A survey aerial weighing 0.38 kg has to stand on a rover's flat roof, out in sun and rain, and this part holds it there; we need 150 a year. The aerial is 168 mm across. Its central boss, 36 mm in diameter, has a 5/8-11 UNC thread 16 mm deep and ends 40 mm below the flat underside of the rim, which runs from 66 to 82 mm radius. A bolt 22.2 mm long comes up through 4 mm of roof. The aerial's lead leaves the boss sideways, 9 mm above its end face, and its plug, 8 mm across, must pass out towards the rear.

The aerial needs clamping at its boss and steadying at its rim, so the seat is a bowl. Its floor is 4 mm thick. The boss stands on it, and the bolt still reaches 22.2 - 4 - 4 = 14.2 mm into the thread. With the boss 40 mm below the rim, this fixes the height at 44 mm.

From a foot 72 mm across, the wall widens as a cone to 162 mm and meets the rim's flat underside. The aerial overhangs it by 3 mm, so rain drips off outside. Walls about 3 mm thick are ample, as 3 g on 0.38 kg gives only 11 N.

A 13 mm hole in the foot, 13 mm up, lets the lead out with its plug on. I print the bowl in PA12 powder, which needs no tool at 150 a year, and paint it against the sun.

The part in FreeCAD (millimetres):

```python
"""Aerial seat."""

import FreeCAD as App
import Part
from FreeCAD import Vector

X = Vector(1, 0, 0)
Z = Vector(0, 0, 1)
DISH_D = 168
DISH_RISE = 44


def spun(points):
    """Revolves a half section of (radius, z) about Z."""
    outline = [Vector(r, 0, z) for r, z in points]
    half = Part.Face(Part.makePolygon(outline + outline[:1]))
    return half.revolve(Vector(0, 0, 0), Z, 360)


rim = DISH_D / 2 - 3
bowl = spun([(8.3, 0), (36, 0), (36, 22), (rim, DISH_RISE - 2), (rim, DISH_RISE), (rim - 3, DISH_RISE), (33, 23.5), (33, 4), (8.3, 4)])
bowl = bowl.cut(Part.makeCylinder(13 / 2, 10, Vector(-30, 0, 13), -X))

result = bowl
Part.show(result)
```
